Upper half of the case of a drone's lithium battery, which the user pulls out by hand. Datum: middle of the pack at the seam, X forward, Z up, in mm.

- The lower half measures 160 × 48 at the seam and ends in a tongue 1.4 high, 157.9 × 45.9 outside.
- The cells inside are 132 × 39.6 and reach z 46; their middle is at x −11.
- A retainer presses on the top face at z 48.
- The aircraft's hatch passes over the pack at z 70 above x 0, and falls 6° toward the tail.
- A keypad on the right side, 9 × 38, is centred on the seam at x 60.5.
- Pulling the pack off its contacts takes up to 40 N.
- The case must not feed a fire.
- 20,000 a year.

Flame resistance and a hard pull by hand settle the material: PC-ABS V0, injection moulded with 2 mm walls. The inside of the roof rests on the cells at z 46, and the sides have 0.6° of draft.

The grip has to fit under a sloping hatch. I mould a handle 60 mm long, 10 mm wide and 19 mm high, centred at x 4. Its top at z 67 just clears the hatch at the rear end. The finger window is about 52 × 15 mm and is formed by a slide. The bar over it is about 9.4 × 3.5 mm after draft: 40 N in the middle gives at most 40 × 52 / 4 = 520 N·mm, or just under 30 MPa.

At the seam a rebate, 1 mm into the wall and 1.5 mm deep, takes the lower half's tongue, and the two are welded. The keypad's window is shared between the halves and widens toward the seam, so that the mould can shut along its edges.

The model, in CadQuery:

```python
"""Pack top."""

from math import radians, tan
import cadquery as cq

SIDES = (1, -1)  # left, right
DRAFT = 1
SHUT_OFF = 3
SLOPE, SHUT_SLOPE = tan(radians(DRAFT)), tan(radians(SHUT_OFF))
PACK_SIZE = (160, 48, 96)
PACK_WALL = 2
PACK_DRAFT = 0.6
PACK_RIB = 1.4
HANDLE_X, HANDLE_SIZE, HANDLE_BAR, PACK_RIBS_X = 4, (60, 10, 19), 3.5, (-45, 57)
KEYPAD_X = 60.5
KEYPAD_SIZE = (9, 38)


def oblong(length, width, radius):
    return cq.Sketch().rect(length, width).vertices().fillet(radius).reset()


def pack_body(depth=0):
    """The upper half of a pack's outside, or the room depth under it."""
    length, width, height = PACK_SIZE
    return (
        cq.Workplane("XY")
        .rect(length - 2 * depth, width - 2 * depth)
        .extrude(height / 2 - depth, taper=PACK_DRAFT)
        .edges("not <Z")
        .fillet(3 - depth)
    )


def keypad_outline():
    """The keypad's window, which widens toward the pack's seam."""
    x, y = (size / 2 for size in KEYPAD_SIZE)
    waist = x + y * SHUT_SLOPE
    corners = [(x, -y), (waist, 0), (x, y), (-x, y), (-waist, 0), (-x, -y), (x, -y)]
    return cq.Sketch().polygon(corners).vertices(">Y or <Y").fillet(2).reset()


def keypad_notch():
    return (
        cq.Workplane("XZ", origin=(KEYPAD_X, 2.5 - PACK_SIZE[1] / 2, 0))
        .placeSketch(keypad_outline())
        .extrude(4)
    )


def handle_window():
    length, width, height = HANDLE_SIZE
    low, high = PACK_SIZE[2] / 2 + 0.3, PACK_SIZE[2] / 2 + height - HANDLE_BAR
    half = length / 2 - HANDLE_BAR - 0.5
    more = width * SLOPE
    wide = oblong(2 * (half + more), high - low + 2 * more, 2)
    narrow = oblong(2 * (half - more), high - low - 2 * more, 2)
    return (
        cq.Workplane("XZ", origin=(HANDLE_X, width, (low + high) / 2))
        .placeSketch(wide, narrow.moved(cq.Location(cq.Vector(0, 0, 2 * width))))
        .loft()
    )


length, width, height = PACK_SIZE

seam = cq.Workplane("XY").placeSketch(oblong(length - PACK_WALL, width - PACK_WALL, 2)).extrude(1.5)

ribs = (
    cq.Workplane("XY", origin=(0, 0, height / 2))
    .pushPoints([(x, s * 12) for x in PACK_RIBS_X for s in SIDES])
    .rect(26, 1.4)
    .extrude(PACK_RIB, taper=5)
)

handle = (
    cq.Workplane("XY", origin=(HANDLE_X, 0, height / 2))
    .placeSketch(oblong(*HANDLE_SIZE[:2], 2))
    .extrude(HANDLE_SIZE[2], taper=DRAFT)
    .faces(">Z")
    .edges()
    .fillet(1.2)
)

result = (
    pack_body()
    .cut(pack_body(PACK_WALL))
    .cut(seam)
    .union(ribs)
    .union(handle)
    .cut(handle_window())
    .cut(keypad_notch())
)
```
